Opposite its reducer, each of two fork joints in a drink serving robot arm needs a fixed piece that carries a ball bearing and lets a cable loom through its middle. From the outer seat of the fork's wall, which is 8 mm thick, recessed 81 wide on the outside, bored 66 and tapped with six M3 on a 73 circle, the 50 x 65 x 7 bearing lies 10 to 17 mm inward in the moving link, and its seat may be 0.05 mm out of line with the joint's other seat; the loom is about 10 mm thick with plugs on its ends, and a 3 mm setting pin must reach the wall at radius 36.5, midway between two of the screws. The radial load peaks at 0.8 kN, the place is dry under a cover, and 120 are needed a year.

The loom's plugs ask for the widest bore the bearing allows. A 42 mm bore leaves a 4 mm wall under the 50 mm journal, and 7075-T6 is strong enough to take the press fit there. The piece is turned, then drilled. Both mouths of the bore are flared for the wires.

The journal is 0.015 over size, so the inner ring stays put. The pilot is 65.8 in a 66 bore on purpose: a close fit would force the bearing off line by the 0.05 mm that the seats may differ. Instead the bearing centres the stub while the joint is swung, and then the screws are tightened.

Friction has to hold it after that. Six M3 of class 12.9 at about 3 kN each (an 8.8 bears only 2.2) give 6 × 3 × 0.15 = 2.7 kN, against 0.8. The 4 mm flange has an M4 thread over the setting pin's place, so that a set screw can plug it.

The part in CadQuery (millimetres):

```python
"""Support stub."""

import cadquery as cq

PRESS = 0.015  # interference of the pressed rings
SUPPORT_BEARING = (50, 65, 7)
STUB_FLANGE, STUB_T, STUB_PCD, STUB_PILOT, STUB_BORE, STUB_REACH = 80, 4, 73, 66, 42, 10
STUB_PLAY = 0.2
ZERO_ANGLE = 30
LEAD_IN = 0.5
CLEAR = {2.5: 2.9, 3: 3.4, 4: 4.5, 5: 5.5, 6: 6.6, 8: 9}


def turned(profile):
    """Revolves a profile of (diameter, z) about z."""
    return cq.Workplane("XZ").polyline([(d / 2, z) for d, z in profile]).close().revolve(360, (0, 0, 0), (0, 1, 0))


def stub_profile():
    c, d, tip = LEAD_IN, SUPPORT_BEARING[0] + PRESS, -STUB_REACH - SUPPORT_BEARING[2]
    inside = [(STUB_BORE + 3, tip), (STUB_BORE, tip + 1.5), (STUB_BORE, STUB_T - 4), (STUB_BORE + 8, STUB_T)]
    return [*inside, (STUB_FLANGE - 1, STUB_T), (STUB_FLANGE, STUB_T - c), (STUB_FLANGE, 0), (STUB_PILOT - STUB_PLAY, 0), (STUB_PILOT - STUB_PLAY, -7), (STUB_PILOT - 2, -8),
            (d + 3, -8), (d + 3, -STUB_REACH), (d, -STUB_REACH), (d, tip + c), (d - 2 * c, tip)]


result = (
    turned(stub_profile())
    # screw holes
    .faces(">Z").workplane(origin=(0, 0, STUB_T))
    .polarArray(STUB_PCD / 2, 0, 360, 6)
    .hole(CLEAR[3])
    # plug of the zero hole
    .faces(">Z").workplane(origin=(0, 0, STUB_T))
    .polarArray(STUB_PCD / 2, ZERO_ANGLE, 360, 1)
    .hole(4)
)
```
